Two of these form the tilt axis of a small ball-throwing head; 40,000 a year in all.

Each passes from outside through a plastic cheek and a 1 mm layer, up to 4.0 mm in total, and fastens in the ear of a sleeve. The bores are 6.25 mm in the cheek and at least 6.2 mm in the outer layer. The ear has an M4 insert, 4 mm long, flush with its face. Table tennis balls run behind it, 5.2 mm below that face, and nothing may stick out into their way.

The sleeve must turn freely when its separate clamp is open, and the joint must not work loose over years of hand adjustment. When someone forces the head against the closed clamp, one pivot takes about 120 N across its axis. Indoor use.

The joint must be tight in the ear yet free in the cheek, which calls for a shoulder screw. The shoulder is 6 mm across and 4.3 mm long. It seats on the ear and leaves 0.3 mm of play over the 4.0 mm stack.

Below it, a 4.8 mm M4 end passes through the 4 mm insert and stops 0.4 mm short of the balls' way. A short relief under the shoulder, 3.0 mm across, lets it seat fully. This is the weakest section. 120 N at the middle of a 3 mm cheek gives 180 N mm, or 67 MPa in bending, which is modest for steel. On the plastic, 120 N over 6 × 3 mm is under 7 MPa.

The head is 9 mm across and 2.5 mm high, with a 1.2 mm slot. At 40,000 a year the screw is cold headed from C10C wire, slotted, thread rolled and zinc plated. A nylon patch on the thread keeps it from backing out.

CAD program (CadQuery, mm):

```python
"""Pivot screw."""

import cadquery as cq

CHEEK_T = 3
PIVOT_D = 6
CLAMP_T = 1
SHOULDER_HEAD_H, SLOT_W, SLOT_DEPTH, RELIEF_PITCHES = 2.5, 1.2, 1.2, 1.4
PIVOT_SCREW = (4, 0.7, 4.8, PIVOT_D, CHEEK_T + CLAMP_T + 0.3, 9)


def shoulder_screw(size, pitch, thread, d, shoulder, head):
    """Slotted screw whose shoulder seats on z = 0."""
    top, relief = shoulder + SHOULDER_HEAD_H, RELIEF_PITCHES * pitch
    crest, root = size / 2, (size - relief) / 2
    screw = (
        cq.Workplane("XZ")
        .moveTo(0, -thread)
        .lineTo(root, -thread)
        .lineTo(crest, relief / 2 - thread)
        .lineTo(crest, -relief)
        .lineTo(root, -relief)
        .lineTo(root, 0)
        .lineTo(d / 2, 0)
        .lineTo(d / 2, shoulder)
        .lineTo(head / 2 - 0.3, shoulder)
        .tangentArcPoint((head / 2, shoulder + 0.3), relative=False)
        .lineTo(head / 2, top - 0.8)
        .tangentArcPoint((head / 2 - 0.8, top), relative=False)
        .lineTo(0, top)
        .close()
        .revolve(360, (0, 0, 0), (0, 1, 0))
    )
    slot = (
        cq.Workplane("XY", origin=(0, 0, top - SLOT_DEPTH))
        .box(head + 2, SLOT_W, SLOT_DEPTH, centered=(True, True, False))
    )
    return screw.cut(slot)


result = shoulder_screw(*PIVOT_SCREW)
```
